A light-tight housing holds a turning 25 mm grating between two slits; 1,200 a year, in millimetres from the grating's middle, its spindle along z. Slit faces stand 80 away at 180° and 156°, each for a 14 x 0.5 disc with a 4 mm ear 7.5 off centre; the first bolts to a block with M4 screws at (y, z) = (-12, 11), (12, -11) and 3 mm dowels at (12, 11), (-12, -11), the second carries a sensor on M3 screws at z = ±15. Flanged 13 mm bearings seat at z = -26 and -40, a motor (22 pilot, M3 holes 26 apart) at z = -31, 49.5 out at 166°, driving a 45.5 radius sector between 3 mm stop pins at (x, y) = (-21.7, 33.6) and (-26, -15), with a home switch on M2 screws at (-9.4, 28.5) and (-3.9, 20.8), an 8 mm cable grommet at (10, 32) and a lid at z = 20.

The slits, spindle and motor must keep their places to each other, and 1,200 a year pays for a die. So I cast a deep aluminium tray and mill only the faces that matter.

Side walls and floor are 5 mm thick, with 2° of draft. The rim and the pads below carry 1.5 mm of stock, the slit faces 3 mm at the rim, which the draft brings down to 1.2 mm at the underside of the floor. The milled rim is the datum for the rest.

Both bearings sit in one 12.99 mm bore through a boss under the floor. That bore and the motor's 22.1 mm pilot are cut in the same set-up, which fixes the gear centres at 49.5 mm without adjustment.

Each slit has a 0.5 mm recess with a pocket for its ear, so it can't go in turned. The switch holes are 3.6 mm for M2 screws, and let the switch slide 0.8 mm each way to set home. Four M3 threads in the rim hold the lid. The casting is painted black, with its fitted faces masked.

CAD program (CadQuery, mm):

```python
"""Mono housing."""

from math import cos, radians, sin, tan
import cadquery as cq

PITCH = {2: 0.4, 2.5: 0.45, 3: 0.5, 4: 0.7, 4.83: 0.794, 5: 0.8, 7: 0.75}
CLEAR = {2: 2.4, 3: 3.4, 4: 4.5}
DOWEL_FIT = 3.05
T = 1.5
ARM, SPREAD = 80, 24  # slit to grating; angle between the two arms
SLIT_T = 0.5
SLIT_D, SLIT_EAR, SLIT_EAR_D = 14, 7.5, 4  # the ear keeps it square to the grating
MONO_RIM, MONO_FLOOR, MONO_SEAT, MONO_PAD, MONO_BOSS, MONO_STOCK = 20, -25, -26, -31, -40, 1.5
MONO_PARTING, SLIT_STOCK, MONO_LEAN = MONO_RIM + MONO_STOCK, 3, 2
MONO_SCREWS, MONO_DOWELS = [(-12, 11), (12, -11)], [(12, 11), (-12, -11)]
LID_SCREWS = [(-75.5, -24.7), (21.7, -24.7), (21.7, 43.7), (-63.5, 44.3)]
MODULE = 0.5
SECTOR_TEETH = 180
PINION_TEETH = 18
SECTOR = (139, 183)
MESH = 166
BEARING_SEAT = 12.99
SWING = (-SPREAD / 2 - 2, 24)  # from 2 degrees short of zero order to 958 nm
POST_D = 3
SPRING_Z = -16
SENSOR_EAR = 15
MONO_GROMMET = (10, 32)
GROMMET_HOLE = 8
GROMMET_WELL = 13
SWITCH_GAP = 8.7
SWITCH_EAR = 4.75
SWITCH_HOLE = 3.6  # the switch slides 0.8 each way, and is set to trip 0.4 before the stop


def polar(radius, angle):
    return radius * cos(radians(angle)), radius * sin(radians(angle))


def point(place, x=0, y=0, z=0):
    return (place * cq.Location((x, y, z))).toTuple()[0]


def turned(angle):
    return cq.Location((0, 0, 0), (0, 0, 1), angle)


def level(z):
    return cq.Workplane("XY", origin=(0, 0, z))


def slit_face(angle):
    """The outside of a slit wall, its x along the wall and its y up."""
    return cq.Workplane(cq.Plane((*polar(-ARM, angle), 0), (*polar(1, angle - 90), 0), (*polar(-1, angle), 0)))


CELL_SLIT = slit_face(0)
OUTER_SLIT = slit_face(-SPREAD)
MOTOR_XY = polar(MODULE * (SECTOR_TEETH + PINION_TEETH) / 2, MESH)
MOTOR_SCREWS = [(MOTOR_XY[0] + i * 13, MOTOR_XY[1] + j * 13) for i in (-1, 1) for j in (-1, 1)]
HOME_EDGE, END_EDGE = SECTOR[0] + SWING[0], SECTOR[1] + SWING[1]
HOME_POST = point(turned(HOME_EDGE), 40, -POST_D / 2)[:2]
END_POST = point(turned(END_EDGE), 30, POST_D / 2)[:2]
HOME_SWITCH = turned(HOME_EDGE) * cq.Location((24, -SWITCH_GAP, MONO_SEAT))
SWITCH_SCREWS, SWITCH_SEAT = [point(HOME_SWITCH, x)[:2] for x in (-SWITCH_EAR, SWITCH_EAR)], (24, point(HOME_SWITCH, 0, 2.2)[:2])


def mono_outline(front, inset):
    """The housing in plan, its two slit walls at front from the grating."""
    side = 48 - inset
    points = [
        (-front, inset - 29),
        (26 - inset, inset - 29),
        (26 - inset, side),
        ((side * sin(radians(SPREAD)) - front) / cos(radians(SPREAD)), side),
        (-front, front * tan(radians(SPREAD / 2))),
    ]
    return cq.Sketch().polygon(points + points[:1])


def mono_room():
    return (
        level(MONO_PARTING)
        .placeSketch(mono_outline(ARM - 5.5, 5).vertices().fillet(7))
        .extrude(MONO_FLOOR - MONO_PARTING, taper=MONO_LEAN)
        .faces("<Z").edges().fillet(3)
    )


def make_mono_casting():
    body = (
        level(MONO_PARTING)
        .placeSketch(mono_outline(ARM + SLIT_STOCK, 0).vertices().fillet(4.5))
        .extrude(MONO_FLOOR - 5 - MONO_PARTING, taper=MONO_LEAN)
        .faces("<Z").edges().fillet(2)
        .cut(mono_room())
    )
    pad = (
        cq.Workplane("XY", origin=(*MOTOR_XY, MONO_FLOOR - 5))
        .placeSketch(cq.Sketch().rect(38, 38).vertices().fillet(4))
        .extrude(MONO_PAD - MONO_STOCK - MONO_FLOOR + 5, taper=10)
    )
    boss = level(MONO_FLOOR - 5).circle(12).extrude(MONO_BOSS - MONO_STOCK - MONO_FLOOR + 5, taper=5)
    # the roots of the pad and the boss
    roots = cq.selectors.BoxSelector((-70, -20, MONO_FLOOR - 5.05), (20, 35, MONO_FLOOR - 4.95))
    return body.union(pad).union(boss).edges(roots).fillet(2)


# the casting, machined to the rim, the boss and the two slit faces
machined = level(MONO_BOSS).placeSketch(mono_outline(ARM, -2)).extrude(MONO_RIM - MONO_BOSS)
housing = make_mono_casting().intersect(machined)
housing = housing.copyWorkplane(level(MONO_PAD)).pushPoints([MOTOR_XY]).circle(56 / 2).cutBlind(-5)

# flat for the heads of the fixing screws
housing = housing.copyWorkplane(level(SPRING_Z)).pushPoints([(10 - ARM, 0)]).slot2D(32 + 10, 10, 90).cutBlind(40)

for slit in (CELL_SLIT, OUTER_SLIT):
    housing = (
        housing.copyWorkplane(slit)
        .pushPoints([(0, 0)]).circle(10 / 2).cutBlind(-10)
        .pushPoints([(0, 0)]).circle((SLIT_D + 0.1) / 2).cutBlind(-SLIT_T)
        .pushPoints([(SLIT_EAR, 0)]).circle((SLIT_EAR_D + 0.1) / 2).cutBlind(-SLIT_T)
    )

housing = (
    housing.copyWorkplane(cq.Workplane("YZ", origin=(-ARM, 0, 0)))
    .pushPoints(MONO_SCREWS).circle(CLEAR[4] / 2).cutBlind(10)
    .pushPoints(MONO_DOWELS).circle(DOWEL_FIT / 2).cutBlind(10)
)
housing = (
    housing.copyWorkplane(OUTER_SLIT)
    .pushPoints([(0, -SENSOR_EAR), (0, SENSOR_EAR)]).circle(3 / 2).cutBlind(-9)
)

# blind threads, with the tap drill three pitches deeper
housing = (
    housing.copyWorkplane(level(MONO_RIM))
    .pushPoints(LID_SCREWS).circle(3 / 2).cutBlind(-7)
    .pushPoints(LID_SCREWS).circle((3 - PITCH[3]) / 2).cutBlind(-(7 + 3 * PITCH[3]))
)

housing = (
    housing.copyWorkplane(level(MONO_SEAT))
    .pushPoints([(0, 0)]).circle(18 / 2).cutBlind(3)
    .pushPoints([SWITCH_SEAT[1]]).circle(SWITCH_SEAT[0] / 2).cutBlind(3)
    .pushPoints(MOTOR_SCREWS).circle(7 / 2).cutBlind(3)
)
housing = (
    housing.copyWorkplane(level(MONO_FLOOR - 5 + T))
    .pushPoints([MONO_GROMMET]).circle(GROMMET_WELL / 2).cutBlind(8)
)

housing = housing.copyWorkplane(level(MONO_FLOOR + 2))
for d, places in (
    (BEARING_SEAT, [(0, 0)]),
    (22.1, [MOTOR_XY]),
    (CLEAR[3], MOTOR_SCREWS),
    (SWITCH_HOLE, SWITCH_SCREWS),
    (POST_D, [HOME_POST, END_POST]),
    (GROMMET_HOLE, [MONO_GROMMET]),
):
    housing = housing.pushPoints(places).circle(d / 2).cutBlind(-20)

result = housing
```
